Please design the lower hull of a small camera drone. Sizes run from the centre of the frame plate's top face, y to the nose, z up.

- Plate: four M2 screws on a 25.5 mm square. Between its arms it reaches at most y ±17.4; from x ±13.5 its arms' edges slope outward at 35°.
- Video board, 30 mm square, underside at z 5.5, on grommets on those screws. A USB-C plug enters from the left; the board needs air.
- Camera bracket: stands at z -15.6, its foot 16.4 mm wide from y 52.5 to 63, with screws from below at x ±3.8, y 60. The camera's side screws are at y 55, z -4; on them it tilts from 10 to 35° upward.
- Power plug, 10.2 x 5.2 x 10: mouth at y -63, z -12, facing 45° down and aft; 30 N to part.
- Cover: deck underside at z 10.4. Its barbs catch upward at x ±13.4, y 42 to 50, z 0, and at x ±10.4, y -48.5 to -54.5, z 1.5.
- Guard: its bridges bear on the belly at y ±41, z -6.3. Its rings, 73 mm across round x ±47, y ±36, reach up to z -6.5, and two hooks rise through the plate to x ±20.6, z 2.1.
- Tail: positioning module 12 x 17 x 5 facing the sky, and a 4.6 mm antenna sleeve.

60 a year, no moulds.

A deep shell with this many seats would need a costly mould, so I sinter it in PA12 with 1.0 mm walls. It's built on edge, and it is open above and at the plug's mouth, so the powder falls out.

Nose and tail tubs begin at y ±20.2, clear of the plate and its arms. Between them a flange only 4.6 mm high lets the USB-C plug pass over it and air leave.

Four posts, 6 mm across and 4.5 high, take brass inserts, because M2 threads in nylon would wear. A stud beside each screw stops the cover's deck at z 10.4.

For the barbs there are keepers under the nose ledge and slots in the tail's floor. The plug sits in a sloping chute with a shoulder behind it, which backs it up when the battery is plugged in. Epoxy in the chute must hold it when the plugs are parted: 30 N over some 200 mm² is only 0.15 MPa. A 3.6 mm hole each side lets a driver reach the camera's screws. The antenna's clip has a 4.3 mm bore, so it squeezes the soft sleeve by 0.3 mm.

The camera bracket sets the keel's width. At the foot's rear corners the keel's side walls stand at x ±8.4, and the bracket needs ±8.2, which leaves 0.2 mm a side. That takes a KEEL_X of 9.5 mm: at 9 mm the walls would stand at ±7.9 and cut 0.3 mm into each corner.

The model, in CadQuery:

```python
"""Main frame."""

import math
import cadquery as cq

WALL = 1.0
STACK = 25.5  # whoop board pattern, 25.5 x 25.5, M2
M2_CLEAR = 2.4
TROUGH_TOP = -8
SIDE_X, CHAMFER_X, HOOD_X = 15.1, 14, 12
NOSE_BASE, NOSE_KNEE, BROW = (71.2, -8.6), (62.7, 3.5), (55.6, 7.7)  # y and height on the centre line
CHEEK_FOOT, CHEEK_KNEE, CHEEK_BROW = (65.1, -3.9), (60.6, 2.5), (55.2, 5.7)  # the same at the foot of the side chamfers
BUMPER = [(0, 73), (8.1, 73), (9.3, 74.1), (13.1, 74.1), (SIDE_X, NOSE_BASE[0])]
HOOD_END_Y, SPINE_TOP = 14, 12.9
HOOD_SLOPE = (SPINE_TOP - BROW[1]) / (BROW[0] - HOOD_END_Y)
HOOD_TAPER_Y, HOOD_NECK_Y = 37.3, 25.5
SHOULDER_DROP = 1.7
SHOULDER_CORNER = (8.1, 25)
WINDOW_HALF, WINDOW_FLAT = 10.7, 3.5  # camera opening, square to the camera's axis
WINDOW_LOW, WINDOW_CORNER_LOW, WINDOW_CORNER_HIGH, WINDOW_HIGH = -10.3, -6.2, 5.2, 9.5
WINDOW_ARC_R = 16
SPINE_X = 6
DECK_Z, DECK_T = 12, 1.6
HAUNCH_X = 16.3
TAIL = [(HAUNCH_X, -29.4), (11.9, -66), (9.1, -72.2, 3), (3.9, -74.6, 4), (0, -74.6)]
RIM_Z, RIM_W, LEDGE_Z, SEAM_Z = 7.6, 2.2, 2, 6.4
FLANGE = [(SIDE_X, 36.8), (17.1, 29), (17.1, 25.1), (24.4, 16), (24.4, -16.6), TAIL[0]]
FLANGE_TOP_X, FLANGE_H = 22.6, 4.6  # so low that a USB-C plug passes over it to the video board
RECESS_X, RECESS_Y = 21.6, 14  # the flange is hollow over the guard's hook
VENT_X, VENT_FRONT, VENT_REAR, VENT_R = 17.5, 19.4, -18.6, 4.5
TUB_Y = 20.2  # the tubs of nose and tail begin here, clear of the frame plate
BELLY_Z, BILGE_W, BILGE_END_Y = -6.3, 3.3, 50
KEEL_Z, KEEL_X, KEEL_START, KEEL_FULL_Y = -16.6, 9.5, (10.6, 44.3), 55.5  # so wide that the side walls clear the camera bracket's rear corners
KEEL_FLAT, CHIN_Z = (47, 66.5), -12.4
TRANSOM_Y, COUNTER_Z, COUNTER_END = -46.5, 1.5, (-69, 4.5)  # the tail overhangs the plug
POST_D, POST_Z, BRACKET_X, BRACKET_H = 6, 4.5, (10, 13.3), 4
INSERT_D, INSERT_L = 3, 3  # brass heat-set insert M2 in each post
DECK_STUD, DECK_STUD_Y = (2.2, 2), 15.5  # a stud beside each screw, on which the cover's deck stops
BEAM_Y, BEAM_H = 21.6, 2.4
FLOOR_GAP = (9.5, 26)  # a way for leads and air
DRIVER_HOLE = 3.6  # reaches the camera's screws
LIP_PLAY = 0.3
NOSE_LIP_Y = (42, 50)
CATCH_BARB = 0.5
NOSE_CATCH_Z, CATCH_MOUTH = 0, 0.6  # the nose's pair runs in over a chamfer of the ledge and catches under it
TAIL_CATCH_X, TAIL_CATCH_Y = 9.6, (-48.5, -54.5)  # the tail's pair catches in slots of the overhang's floor
PIVOT = (0, 55, -4)
TILT = 25
MOUNT_Y = (52.5, 63)
MOUNT_SCREW = (3.8, 60)
MOUNT_SCREW_CLEAR = 2.5
KERB_Y, KERB_HALF, KERB_H = KEEL_FLAT[1], 6.9, 2
CHIN_RIB_X, CHIN_RIB_T, CHIN_RIB_TOP = 8, 1, -10.6  # two ribs from the mount up to the window's sill
WELL_HALF, WELL_Y, WELL_R = 4, 36, 1.5  # a well in the nose's floor and the guard's bridge, into which the camera's lead dips at full tilt
XT30_W = 10.2
XT30_H = 5.2
XT30_L = 10
PLUG_PLAY, PLUG_PROUD = 0.2, 3
PLUG_AT, PLUG_TILT = (-63, -12), 45  # y and height of its mouth; it points down and aft, where two fingers clear tail, rings and antenna
GPS, GPS_Y, RAIL_Z = (12, 17, 5), -59, 6.2
ANTENNA_D, ANTENNA_L, ANTENNA_AT, ANTENNA_TURN = 4.6, 12, (12, -56.6, -1.4), -18
CLIP_FROM, CLIP_BORE, CLIP_MOUTH, CLIP_END_PLAY = 6, 4.3, 3.7, 0.2  # it squeezes the soft sleeve and is closed at its rear end
COAX_HOLE_X, COAX_HOLE_D = 9.5, 3
FAR = 100


def polar(radius, angle, centre=(0, 0)):
    return centre[0] + radius * math.cos(math.radians(angle)), centre[1] + radius * math.sin(math.radians(angle))


def by_plug(along, up=0):
    """y and height of a point so far in from the power plug's mouth, and so far off its axis."""
    return polar(up, PLUG_TILT + 90, polar(along, PLUG_TILT, PLUG_AT))


def hood_z(y):
    return BROW[1] + (BROW[0] - y) * HOOD_SLOPE


def prism(corners, plane, start, end):
    """An outline through corners (x, y) or (x, y, radius) on a plane, drawn out from start to end along its normal."""
    block = cq.Workplane(plane).workplane(offset=start).polyline([c[:2] for c in corners]).close().extrude(end - start)
    for x, y, radius in (c for c in corners if len(c) == 3):
        middle = block.plane.toWorldCoords((x, y, (end - start) / 2))
        block = block.edges(cq.selectors.NearestToPointSelector(middle.toTuple())).fillet(radius)
    return block


def across(y_and_z, x):
    return (x, *y_and_z)


def level(a, b):
    """The three corners of a facet that runs straight across the body through two (y, z)."""
    return across(a, 0), across(a, 1), across(b, 0)


def lengthwise(a, b):
    """The three corners of a facet that runs along the body through two (x, z)."""
    return (a[0], 0, a[1]), (a[0], 1, a[1]), (b[0], 0, b[1])


def faceted(plan, low, high, above=(), below=(), inset=0):
    """A block on a plan, trimmed from above and below by facets of three corners each; inset moves the facets in by a wall."""
    block = prism(plan, "XY", low, high)
    for way, facets in ((1, above), (-1, below)):
        for a, b, c in facets:
            normal = (cq.Vector(b) - cq.Vector(a)).cross(cq.Vector(c) - cq.Vector(a)).normalized()
            outward = normal * math.copysign(1, way * normal.z)
            waste = cq.Workplane(cq.Plane(a, normal=outward)).workplane(offset=-inset).rect(4 * FAR, 4 * FAR).extrude(4 * FAR)
            block = block.cut(waste)
    return block


def inset_plan(half, wall):
    """The right half of a symmetric plan, moved in by a wall."""
    right = [c[:2] for c in half if c[0]]
    left = [(-x, y) for x, y in reversed(right)]
    plan = cq.Workplane("XY").polyline(right + left).close().offset2D(-wall, "intersection")
    corners = sorted(((v.X, v.Y) for v in plan.vertices().vals() if v.X > 0.01), key=lambda c: (-round(c[1], 3), c[0]))
    return [(0, corners[0][1]), *corners, (0, corners[-1][1])]


def strip(x, front, back, inner=0):
    """A rectangular plan."""
    return [(inner, front), (x, front), (x, back), (inner, back)]


SPINE_FOOT_Z = hood_z(HOOD_NECK_Y)
HOOD_NECK = (SPINE_X, HOOD_NECK_Y, SPINE_FOOT_Z)
HOOD_CORNER = (HOOD_X, HOOD_TAPER_Y, hood_z(HOOD_TAPER_Y))
SHOULDER_POINT = (*SHOULDER_CORNER, hood_z(SHOULDER_CORNER[1]) - SHOULDER_DROP)
HOOD = level(BROW, (HOOD_END_Y, SPINE_TOP))
NOSE_FACETS = [
    level(NOSE_BASE, NOSE_KNEE),
    level(NOSE_KNEE, BROW),
    HOOD,
    (across(NOSE_BASE, HOOD_X), across(NOSE_KNEE, HOOD_X), across(CHEEK_KNEE, CHAMFER_X)),
    (across(NOSE_KNEE, HOOD_X), across(BROW, HOOD_X), across(CHEEK_KNEE, CHAMFER_X)),
    (across(BROW, HOOD_X), HOOD_CORNER, across(CHEEK_BROW, CHAMFER_X)),
]
HOOD_TAPER = (HOOD_CORNER, HOOD_NECK, SHOULDER_POINT)
KEEL_SIDE = ((SIDE_X, KEEL_FULL_Y, BELLY_Z), (SIDE_X, NOSE_BASE[0], NOSE_BASE[1] - 2), (KEEL_X, KEEL_FULL_Y, KEEL_Z))
RIM_KNEE_Y = CHEEK_BROW[0] - (RIM_Z - CHEEK_BROW[1]) / HOOD_SLOPE
SEAM = [CHEEK_KNEE, CHEEK_BROW, (RIM_KNEE_Y, RIM_Z), (0, RIM_Z), (0, SEAM_Z), (-FAR, SEAM_Z)]  # between main frame and cover
OPEN_TAIL_PLAN = [(0, 0), (HAUNCH_X, 0), *TAIL]


def above_seam():
    """All that lies on the cover's side of the seam."""
    beyond_knee = tuple(2 * k - c for k, c in zip(NOSE_KNEE, CHEEK_KNEE))
    return prism([(beyond_knee[0], FAR), beyond_knee, *SEAM, (-FAR, FAR)], "YZ", -FAR, FAR)


def camera_window():
    return (
        cq.Workplane("XZ", origin=(0, 3, 0))
        .moveTo(-WINDOW_HALF, WINDOW_CORNER_LOW)
        .threePointArc((0, WINDOW_LOW), (WINDOW_HALF, WINDOW_CORNER_LOW))
        .lineTo(WINDOW_HALF, WINDOW_CORNER_HIGH)
        .radiusArc((WINDOW_FLAT, WINDOW_HIGH), -WINDOW_ARC_R)
        .lineTo(-WINDOW_FLAT, WINDOW_HIGH)
        .radiusArc((-WINDOW_HALF, WINDOW_CORNER_HIGH), -WINDOW_ARC_R)
        .close()
        .extrude(-25)
        .rotate((0, 0, 0), (1, 0, 0), TILT)
        .translate(PIVOT)
    )


def hood_block(inset, back_y):
    return faceted(strip(CHAMFER_X - inset, NOSE_BASE[0], back_y), NOSE_BASE[1] - 2 * inset, SPINE_TOP, [*NOSE_FACETS, HOOD_TAPER], [KEEL_SIDE], inset)


def hull_blocks(inset):
    """Nose tub, keel, tail tub and the overhang behind it: their outside, or with inset the room in them."""
    bilge_z = BELLY_Z + BILGE_W
    bilge = ((SIDE_X, TUB_Y, bilge_z), (SIDE_X - BILGE_W, TUB_Y, BELLY_Z), (SIDE_X, BILGE_END_Y, BELLY_Z))
    quarter = ((*TAIL[0], bilge_z), (*TAIL[1], bilge_z), (HAUNCH_X - BILGE_W, TAIL[0][1], BELLY_Z))
    keel_facets = [KEEL_SIDE, level((KEEL_START[1], BELLY_Z - 2), (KEEL_FLAT[0], KEEL_Z)), level((KEEL_FLAT[1], KEEL_Z), (BUMPER[2][1], CHIN_Z))]
    keel, tail = [*BUMPER, (SIDE_X, KEEL_FULL_Y), KEEL_START, (0, KEEL_START[1])], OPEN_TAIL_PLAN
    if inset:
        keel, tail = inset_plan([(0, NOSE_BASE[0]), *keel[4:]], inset), inset_plan(tail, inset)
    top, start = RIM_Z + inset, TUB_Y - 2 * inset
    return [
        faceted(strip(SIDE_X - inset, KEEL_FULL_Y + inset, start), BELLY_Z + inset, top, below=[bilge], inset=inset),
        faceted(keel, KEEL_Z + inset, CHEEK_FOOT[1], [level(NOSE_BASE, CHEEK_FOOT)], keel_facets, inset),
        faceted(tail, BELLY_Z + inset, top, below=[quarter], inset=inset).intersect(prism(strip(FAR, -start, TRANSOM_Y + inset), "XY", -FAR, FAR)),
        faceted(tail, COUNTER_Z + inset, top, below=[level((COUNTER_END[0], COUNTER_Z), (TAIL[-1][1], COUNTER_END[1]))], inset=inset),
    ]


def plug_chute(inset):
    """The right half of the sloping platform from the transom to the power plug: its outside, or with inset the room in it."""
    half = XT30_H / 2 + PLUG_PLAY + WALL - inset

    def rise(corner, z):
        return corner[0] + (z - corner[1]) / math.tan(math.radians(PLUG_TILT)), z

    sill, head, floor, front = by_plug(PLUG_PROUD - inset, -half), by_plug(PLUG_PROUD - inset, half), BELLY_Z + inset, TRANSOM_Y + inset
    return prism([sill, rise(sill, floor), (front, floor), (front, COUNTER_Z), rise(head, COUNTER_Z), head], "YZ", 0, XT30_W / 2 + PLUG_PLAY + WALL - inset)


floor, keel_floor = BELLY_Z + WALL, KEEL_Z + WALL
cheek = [CHEEK_FOOT, CHEEK_KNEE, CHEEK_BROW, (CHEEK_BROW[0], CHEEK_FOOT[1])]
ledge = [(SIDE_X - RIM_W, RIM_Z), (SIDE_X - WALL, RIM_Z), (SIDE_X - WALL, LEDGE_Z), (SIDE_X - RIM_W, LEDGE_Z + RIM_W - WALL)]
clip_r, clip_end = CLIP_BORE / 2 + WALL, ANTENNA_L + CLIP_END_PLAY

# the skin of the right half
nose_tub, keel, tail_tub, overhang = hull_blocks(0)
frame = (
    nose_tub.union(keel)
    .union(tail_tub)
    .union(overhang)
    .union(prism(cheek, "YZ", 0, SIDE_X))
    .union(hood_block(0, CHEEK_BROW[0]))
    .union(faceted([(0, FLANGE[0][1]), *FLANGE, (0, FLANGE[-1][1])], 0, FLANGE_H, [lengthwise((FLANGE_TOP_X, FLANGE_H), (FLANGE[3][0], 0))]))
    .union(prism(strip(SIDE_X, TUB_Y, VENT_FRONT), "XY", 0, RIM_Z))
    .cut(prism([(SIDE_X, SEAM_Z), (SIDE_X, RIM_Z), (CHAMFER_X, RIM_Z)], "XZ", -FAR, 0))
)

# the room inside and the side vent
for room in hull_blocks(WALL):
    frame = frame.cut(room)
frame = (
    frame.cut(hood_block(WALL, KEEL_FULL_Y))
    .cut(prism([(0, VENT_FRONT), (VENT_X, VENT_FRONT, VENT_R), (VENT_X, VENT_REAR, VENT_R), (0, VENT_REAR)], "XY", 0, FAR))
    .cut(prism(strip(RECESS_X, RECESS_Y, -RECESS_Y), "XY", 0, FLANGE_H - WALL))
    .union(prism(ledge, "XZ", -KEEL_FULL_Y - WALL, -VENT_FRONT))  # the cover stands on it
    .cut(above_seam())
)

# for the cover's catches: a keeper under the ledge, a chamfer over it and a slot in the overhang's floor
keeper_x, keeper_y = SIDE_X - RIM_W, (NOSE_LIP_Y[0] - WALL, NOSE_LIP_Y[1] + WALL)
mouth = ((keeper_x + CATCH_MOUTH, *CHEEK_BROW), (keeper_x + CATCH_MOUTH, RIM_KNEE_Y, RIM_Z), (keeper_x, RIM_KNEE_Y, RIM_Z - CATCH_MOUTH))
slot = strip(TAIL_CATCH_X + LIP_PLAY, TAIL_CATCH_Y[0] + 2 * LIP_PLAY, TAIL_CATCH_Y[1] - 2 * LIP_PLAY, TAIL_CATCH_X - WALL - CATCH_BARB - LIP_PLAY)
frame = (
    frame.union(prism(strip(SIDE_X - WALL, *keeper_y, keeper_x), "XY", NOSE_CATCH_Z, LEDGE_Z + RIM_W))
    .cut(faceted(strip(SIDE_X - WALL, *keeper_y), LEDGE_Z, FAR, below=[mouth]))
    .cut(prism(slot, "XY", COUNTER_Z, COUNTER_Z + WALL))
)

# cross beams, and the brackets, posts and deck studs on the frame plate
for way, edge, wall_x in ((1, VENT_FRONT, SIDE_X), (-1, VENT_REAR, HAUNCH_X)):
    beam = [(0, edge), (BRACKET_X[1], edge), (wall_x, way * TUB_Y), (wall_x, way * BEAM_Y), (0, way * BEAM_Y)]
    bracket = [(BRACKET_X[0], way * STACK / 2), (BRACKET_X[1], way * STACK / 2), (BRACKET_X[1], edge), (wall_x, way * TUB_Y), (wall_x, way * BEAM_Y), (BRACKET_X[0], way * BEAM_Y)]
    stud = strip(BRACKET_X[0] + DECK_STUD[0], way * DECK_STUD_Y, way * (DECK_STUD_Y + DECK_STUD[1]), BRACKET_X[0])
    post = cq.Workplane("XY", origin=(STACK / 2, way * STACK / 2, 0))
    frame = (
        frame.union(prism(beam, "XY", 0, BEAM_H))
        .union(prism(bracket, "XY", 0, BRACKET_H))
        .union(post.circle(POST_D / 2).extrude(POST_Z))
        .cut(post.circle(M2_CLEAR / 2).extrude(FAR / 2, both=True))
        .cut(post.workplane(offset=POST_Z).circle(INSERT_D / 2).extrude(-INSERT_L))
        .union(prism(stud, "XY", 0, DECK_Z - DECK_T))
        .cut(prism([(0, 0), (FLOOR_GAP[0], 0), (FLOOR_GAP[0], way * FLOOR_GAP[1], 2), (0, way * FLOOR_GAP[1])], "XY", BELLY_Z, floor))
    )

# the well for the camera's lead, through the floor and the keel's rear wall
frame = frame.cut(prism([(0, WELL_Y), (WELL_HALF, WELL_Y, WELL_R), (WELL_HALF, KEEL_FLAT[0]), (0, KEEL_FLAT[0])], "XY", TROUGH_TOP, floor))

# kerb and chin rib ahead of the camera mount, and the holes for its screws
kerb_back = MOUNT_Y[1] + 0.2
kerb = [(0, kerb_back), (KERB_HALF, kerb_back), (KERB_HALF, KERB_Y - 1), (KERB_HALF - 1, KERB_Y), (0, KERB_Y)]
chin_rib = [(kerb_back, KEEL_Z), (NOSE_BASE[0], KEEL_Z), (NOSE_BASE[0], CHIN_RIB_TOP), (kerb_back, keel_floor + KERB_H)]
frame = (
    frame.union(prism(kerb, "XY", keel_floor, keel_floor + KERB_H))
    .union(prism(chin_rib, "YZ", CHIN_RIB_X, CHIN_RIB_X + CHIN_RIB_T).intersect(hull_blocks(WALL / 2)[1]))
    .cut(cq.Workplane("XY", origin=(*MOUNT_SCREW, KEEL_Z)).circle(MOUNT_SCREW_CLEAR / 2).extrude(WALL))
    .cut(cq.Workplane("YZ", origin=PIVOT).circle(DRIVER_HOLE / 2).extrude(FAR))
)

# the plug's platform with a shoulder behind the plug, and the ribs that carry the overhang and flank the positioning module
shoulder = (
    cq.Workplane("XY")
    .box(2 * WALL, WALL, XT30_H + WALL, centered=(True, False, True))
    .translate((XT30_W / 2 + PLUG_PLAY, XT30_L, 0))
    .rotate((0, 0, 0), (1, 0, 0), PLUG_TILT)
    .translate((0, *PLUG_AT))
)
rail = [(TRANSOM_Y + WALL, COUNTER_Z), (TRANSOM_Y - 2, RAIL_Z), (TRANSOM_Y - 8, RAIL_Z), (GPS_Y - GPS[1] / 2 + 2, COUNTER_Z + 2 * WALL), (GPS_Y - GPS[1] / 2 + 2, COUNTER_Z)]
frame = (
    frame.union(plug_chute(0))
    .cut(plug_chute(WALL))
    .union(shoulder)
    .union(prism(rail, "YZ", GPS[0] / 2 + PLUG_PLAY, GPS[0] / 2 + PLUG_PLAY + WALL))
)

frame = frame.mirror("YZ", union=True).cut(camera_window())

# the antenna's lead passes the transom
frame = frame.cut(cq.Workplane("XZ", origin=(COAX_HOLE_X, TRANSOM_Y, ANTENNA_AT[2])).circle(COAX_HOLE_D / 2).extrude(-WALL))

# the antenna's clip, open to the side
clip_top = COUNTER_Z - ANTENNA_AT[2] + WALL / 2
clip_angle = math.degrees(math.acos(ANTENNA_D / 3 / clip_r))
clip = (
    cq.Workplane("XZ", origin=(0, -CLIP_FROM, 0))
    .moveTo(*polar(clip_r, -clip_angle))
    .threePointArc((0, -clip_r), (-clip_r, 0))
    .lineTo(-clip_r, clip_top)
    .lineTo(0, clip_top)
    .lineTo(0, clip_r)
    .threePointArc(polar(clip_r, (90 + clip_angle) / 2), polar(clip_r, clip_angle))
    .close()
    .extrude(clip_end + WALL - CLIP_FROM)
)
bore = (
    cq.Workplane("XZ", origin=(0, -CLIP_FROM, 0))
    .circle(CLIP_BORE / 2)
    .extrude(clip_end - CLIP_FROM)
    .union(prism(strip(ANTENNA_D, CLIP_MOUTH / 2, -CLIP_MOUTH / 2), "XZ", CLIP_FROM, clip_end))
)
frame = frame.union(clip.rotate((0, 0, 0), (0, 0, 1), ANTENNA_TURN).translate(ANTENNA_AT))
frame = frame.cut(bore.rotate((0, 0, 0), (0, 0, 1), ANTENNA_TURN).translate(ANTENNA_AT))

result = frame
```
